Forty of these are needed a year, one for each end of a small gantry that rolls along a 20 mm profile rail. Measure from the rail's centre, u along the rail and v up. Four wheels turn on M5 bolts at u = ±30, v = ±20.14 mm; the lower two are adjusted by bushes with a 7.1 mm collar, centred 0.5 mm further out. A stepper motor (42.3 mm square, 22 mm pilot, four M3 on a 31 mm square) sits on the outer face at (0, 30) and pulls a belt with 44 N. The gantry's beam, a 20 mm square profile with an M5 thread in its core, butts against the inner face at (0, 70). It must not turn there under 4 N·m. Rubber stops meet the part's edges at u = ±39. A cable clip needs an M4 screw at (32.5, 52). The bench is at v = −40.

Everything mounts on one plane, so a flat plate does it: 3 mm 6061-T6, laser-cut and anodised. Axle holes, pin holes and threads are made in one jig, because they set the beam true to the wheels.

One M5 screw alone would let the beam turn. Two 2 mm spring pins go into opposite corners of the profile, 21.5 mm apart, and 4 N·m puts about 190 N on each. Six M3 screws round the profile, 0.2 mm off its faces, cradle it while it is pinned and screwed.

The upper axle holes are 5.1 mm, and the lower ones 7.2 mm for the collars. The motor's 22.3 mm hole also lets a 16 mm pulley through.

The plate is 78 mm wide, to meet the stops. Its lower edge at v = −29 leaves 5 mm under the axle holes and 11 mm over the bench. Above v = 60 only the beam is left to hold, so the plate narrows to a 47 mm tab.

The model, in CadQuery:

```python
"""End plate."""

import cadquery as cq

CLEAR = {3: 3.4, 4: 4.5, 5: 5.5}
PROFILE = 20
HALF = PROFILE / 2
VEE_W = 9.2
TREAD = 5.6
WHEEL_D = 24
AXLE_HOLE, ECCENTRIC_HOLE, THROW = 5.1, 7.2, 0.5
PRELOAD = 0.06  # the eccentrics press the tyres into the V
WHEEL_RISE = HALF + WHEEL_D / 2 - (VEE_W - TREAD) / 2 - PRELOAD
MOTOR_HOLES = 31
PILOT_D = 22
PILOT_HOLE = PILOT_D + 0.3
PLATE_T, PLATE_R = 3, 3
BEAM_RISE, X_MOTOR_RISE, WHEEL_SPAN = 70, 30, 60
BEAM_PIN_D = 2
BEAM_PIN_AT = 7.6
BEAM_PINS = [(s * BEAM_PIN_AT, BEAM_RISE + s * BEAM_PIN_AT) for s in (-1, 1)]
END_W, END_BOTTOM, END_SHOULDER, TAB_W, TAB_TOP = 78, -29, 60, 47, 81
GUIDE_OFF, GUIDE_ALONG = HALF + 1.7, 7
GUIDE_HOLES = [(s * u, BEAM_RISE + v) for s in (-1, 1) for u, v in ((GUIDE_OFF, GUIDE_ALONG), (GUIDE_OFF, -GUIDE_ALONG), (GUIDE_ALONG, -GUIDE_OFF))]
CLIP_HOLE = (32.5, 52)
SPARE_HOLES = [(s * u, v) for s in (-1, 1) for u, v in (CLIP_HOLE, (CLIP_HOLE[0], 37), (33.5, -2))]


def grid(across, along, x=0, y=0):
    return [(x + i * across / 2, y + j * along / 2) for j in (1, -1) for i in (-1, 1)]


def mirrored(half):
    return half + [(-u, v) for u, v in reversed(half)]


def axles(wheel_span, rise):
    """Upper axles, lower axles, and the holes of the lower axles' eccentrics."""
    return ([(s * wheel_span / 2, rise) for s in (-1, 1)], [(s * wheel_span / 2, -rise) for s in (-1, 1)],
            [(s * (wheel_span / 2 + THROW), -rise) for s in (-1, 1)])


def drive_holes(wheel_span, rise, motor_rise):
    """The holes for four wheels and a NEMA 17 motor, by diameter."""
    upper, _, eccentrics = axles(wheel_span, rise)
    return [(AXLE_HOLE, upper), (ECCENTRIC_HOLE, eccentrics), (PILOT_HOLE, [(0, motor_rise)]), (CLEAR[3], grid(MOTOR_HOLES, MOTOR_HOLES, 0, motor_rise))]


def make_plate(outline, holes, corner=PLATE_R):
    """holes: (diameter, places)."""
    plate = cq.Workplane("XY").polyline(outline).close().extrude(PLATE_T).edges("|Z").fillet(corner)
    for diameter, places in holes:
        plate = plate.faces(">Z").workplane(origin=(0, 0, PLATE_T)).pushPoints(places).hole(diameter)
    return plate


outline = mirrored([(END_W / 2, END_BOTTOM), (END_W / 2, END_SHOULDER), (TAB_W / 2, END_SHOULDER), (TAB_W / 2, TAB_TOP)])
holes = [(CLEAR[5], [(0, BEAM_RISE)]), (BEAM_PIN_D, BEAM_PINS), (3, GUIDE_HOLES), (CLEAR[4], SPARE_HOLES)]  # six M3 screws cradle the beam while it is pinned and screwed

result = make_plate(outline, drive_holes(WHEEL_SPAN, WHEEL_RISE, X_MOTOR_RISE) + holes)
```
